- Lies between a shaft and the thumb carrier of a prosthetic hand, and lets the thumb slip aside when it is pushed too hard.
- Datum: foot of the carrier, on the shaft's axis.
- Shaft: hardened, ground steel, 3.98 mm, reaching 8.9 mm into the carrier.
- Carrier: aluminium, with a reamed bore of 5.02 mm. Over its first 4.5 mm the bore is cut open as a jaw, which a screw draws shut.
- Above 8.9 mm the carrier has an open notch for the tendon, which must stay clear.
- It must slip at 1 N m, either way, and hold again afterwards.
- Faces dry and free of grease; friction about 0.15.
- 20 a year.

The torque has to come from friction at a radius of only 2 mm. Two opposite sides must each be pressed with 1000/(2 × 0.15 × 2) = 1670 N. Over the jaw's 4.5 mm that is about 93 MPa on the shaft.

Aluminium slipping on steel at that pressure would score, so a sleeve of phosphor bronze takes the rubbing. Slip starts at the shaft rather than in the carrier, because the same force acts there on the smaller radius.

A closed sleeve would use up part of the screw's force before it gripped. One slit 1.1 mm wide, along the full length, lets it close freely. The sleeve is 8.9 mm long, so its upper part keeps the carrier centred beyond the jaw and it ends level with the notch.

It is turned to 5 mm and reamed to 4 mm in one holding, then slit.

The part in build123d (millimetres):

```python
"""Slip bush, with its axis on z. The carrier's foot lies at z = 12.1."""

import math
from functools import cache
from build123d import *

PX = (1, 0, 0)
PY = (0, 1, 0)
PZ = (0, 0, 1)


def spot(place, *point):
    """Where a point of a placed piece lies."""
    return tuple((place * Pos(*point)).position)


def way(place, direction):
    """Where a direction of a placed piece points."""
    return tuple(Vector(spot(place, *direction)) - place.position)


def oblong(u0, u1, v0, v1, *radius):
    """The corners of a rectangle."""
    return [(u0, v0, *radius), (u1, v0, *radius), (u1, v1, *radius), (u0, v1, *radius)]


CAM_BEARING = (4, 8, 3)  # MF84: bore, outside, width
CLAMP_D = 5
CLAMP_SLIT = 1.1
CAPSTAN_BORE = CAM_BEARING[0]
CARRIER_Z = (12.1, 33.7)
CARRIER_NOTCH = (21, 25.6)
SLIP_BUSH_Z = (CARRIER_Z[0], CARRIER_NOTCH[0])


def outline(corners):
    """A flat face from its corners (u, v) or (u, v, radius)."""
    points, stretches = [Vector(c[0], c[1]) for c in corners], []
    for k, corner in enumerate(corners):
        here = points[k]
        if len(corner) < 3:
            stretches.append([here])
            continue
        back, on = (points[k - 1] - here).normalized(), (points[(k + 1) % len(points)] - here).normalized()
        half = math.acos(back.dot(on)) / 2
        reach, sag = corner[2] / math.tan(half), corner[2] / math.sin(half) - corner[2]
        stretches.append([here + back * reach, here + (back + on).normalized() * sag, here + on * reach])
    edges = []
    for this, following in zip(stretches, stretches[1:] + stretches[:1]):
        if len(this) == 3:
            edges.append(Edge.make_three_point_arc(*this))
        if (following[0] - this[-1]).length > 1e-6:
            edges.append(Edge.make_line(this[-1], following[0]))
    return Face(Wire(edges))


def prism(corners, axis, start, end, mode=Mode.ADD, place=Location()):
    """Extrudes an outline along x (drawn in y, z), y (drawn in x, z) or z (drawn in x, y)."""
    plane, along = {"x": (Plane.YZ, PX), "y": (Plane.XZ, PY), "z": (Plane.XY, PZ)}[axis]
    sketch = place * Pos(Vector(along) * min(start, end)) * plane.location * outline(corners)
    extrude(sketch, abs(end - start), dir=way(place, along), mode=mode)


def lathe(profile, mode=Mode.ADD):
    """Revolves a profile of (diameter, z) about z."""
    revolve(Plane.XZ * outline([(d / 2, z) for d, z in profile]), Axis.Z, mode=mode)


def bored(profile, bore):
    with BuildPart() as piece:
        lathe([(bore, profile[0][1]), *profile, (bore, profile[-1][1])])
    return piece.part


SLIP_BUSH_PROFILE = [(CLAMP_D, SLIP_BUSH_Z[0]), (CLAMP_D, SLIP_BUSH_Z[1] - 0.2), (CLAMP_D - 0.4, SLIP_BUSH_Z[1])]


@cache
def make_slip_bush():
    with BuildPart() as bush:
        add(bored(SLIP_BUSH_PROFILE, CAPSTAN_BORE))
        prism(oblong(-CLAMP_SLIT / 2, CLAMP_SLIT / 2, -CLAMP_D, 0), "z", *SLIP_BUSH_Z, Mode.SUBTRACT)
    return bush.part


result = make_slip_bush()
```
